A 0.5 kg camera on a robot's pipe tower is panned by hand, 90 degrees each way, and must then stay put in wind and vibration. This part is its bearing, held in a clamp socket of 25 mm bore and 23 mm depth; an M4 screw from the front, 7 mm below the part's top, keeps it there. The camera turns on a shoulder screw, 7.92 mm in diameter and 15.9 long, with a head 11.1 × 5.6 mm that must not reach the socket's floor. Between camera and part is a 1.6 mm nylon washer, 16 mm across. Three disc springs, 16 mm across and 2.25 mm high together as fitted, press with 380 N from below. A 4 mm stop pin stands 4 mm out of the camera's foot, 10.3 mm behind the axis. Five a year, outdoors.

The shoulder screw's length sets the spring force, so the web between washer and springs must be 15.9 - 1.6 - 2.25 = 12.05 mm thick. An 8 mm reamed bore through it guides the shoulder. Below, a 17 mm pocket takes the springs and hides the screw's head, about 4 mm short of the lower end.

The post is 25 mm in diameter, to fill the clamp, and 24 mm long, so its top stands 1 mm clear of the socket and the washer runs free. It is turned from 6061 and black anodised. The threaded M4 hole lies in the solid web.

The pin needs a way in the top face. It is 6 mm wide and 3 mm deep, for a pin that enters 2.4 mm. Its milled arc is 169 degrees between end centres; the pin's 1 mm of side play adds 5.6 degrees at each end, which makes 90 each way. The way breaks out through the rim.

CAD program (FreeCAD, mm):

```python
"""Camera post. The pan bearing, its top on z = 0."""

import math

import FreeCAD as App
import Part
from FreeCAD import Vector

X = Vector(1, 0, 0)
LEAD_IN = 0.5
PIPE_D = 25
PAN_POST_L, PAN_BORE, PAN_POCKET, PAN_WASHER, POST_SCREW_Z = 24, 8, 17, (8.4, 16, 1.6), -7
PAN_PIN_R = 10.3
PAN_SLOT = (6, 3)
PAN_SLOT_ARC = 169
PAN_SHOULDER = (7.92, 15.9)
DISCS = 3
PAN_DISC = (8.2, 16, 0.6, 0.75)
PAN_WEB = PAN_SHOULDER[1] - PAN_WASHER[2] - DISCS * PAN_DISC[3]


def polar(radius, angle, z=0):
    """The point at this radius and angle (degrees) about Z."""
    a = math.radians(angle)
    return Vector(radius * math.cos(a), radius * math.sin(a), z)


def arc_slot(radius, start, end, width, depth):
    """A round-ended slot along an arc about Z, from z = 0 down."""
    r = width / 2
    inner, outer = radius - r, radius + r
    start_tip = polar(radius, start, -depth) + polar(r, start - 90)
    end_tip = polar(radius, end, -depth) + polar(r, end + 90)
    a, b = polar(outer, start, -depth), polar(outer, end, -depth)
    c, d = polar(inner, end, -depth), polar(inner, start, -depth)
    middle = (start + end) / 2
    outline = Part.Wire([
        Part.Arc(a, polar(outer, middle, -depth), b).toShape(),
        Part.Arc(b, end_tip, c).toShape(),
        Part.Arc(c, polar(inner, middle, -depth), d).toShape(),
        Part.Arc(d, start_tip, a).toShape(),
    ])
    return Part.Face(outline).extrude(Vector(0, 0, depth))


body, bore, pocket = PIPE_D / 2, PAN_BORE / 2, PAN_POCKET / 2
bottom = Vector(0, 0, -PAN_POST_L)

part = Part.makeCylinder(body, PAN_POST_L, bottom)
part = part.makeChamfer(LEAD_IN, [e for e in part.Edges if isinstance(e.Curve, Part.Circle)])
part = part.cut(Part.makeCylinder(bore, PAN_POST_L, bottom))
part = part.cut(Part.makeCylinder(pocket, PAN_POST_L - PAN_WEB, bottom))
part = part.cut(arc_slot(PAN_PIN_R, 180 - PAN_SLOT_ARC / 2, 180 + PAN_SLOT_ARC / 2, *PAN_SLOT))
# M4, for the screw that keeps it in its clamp socket
part = part.cut(Part.makeCylinder(2, body + 1, Vector(0, 0, POST_SCREW_Z), X))

result = part.removeSplitter()
Part.show(result)
```
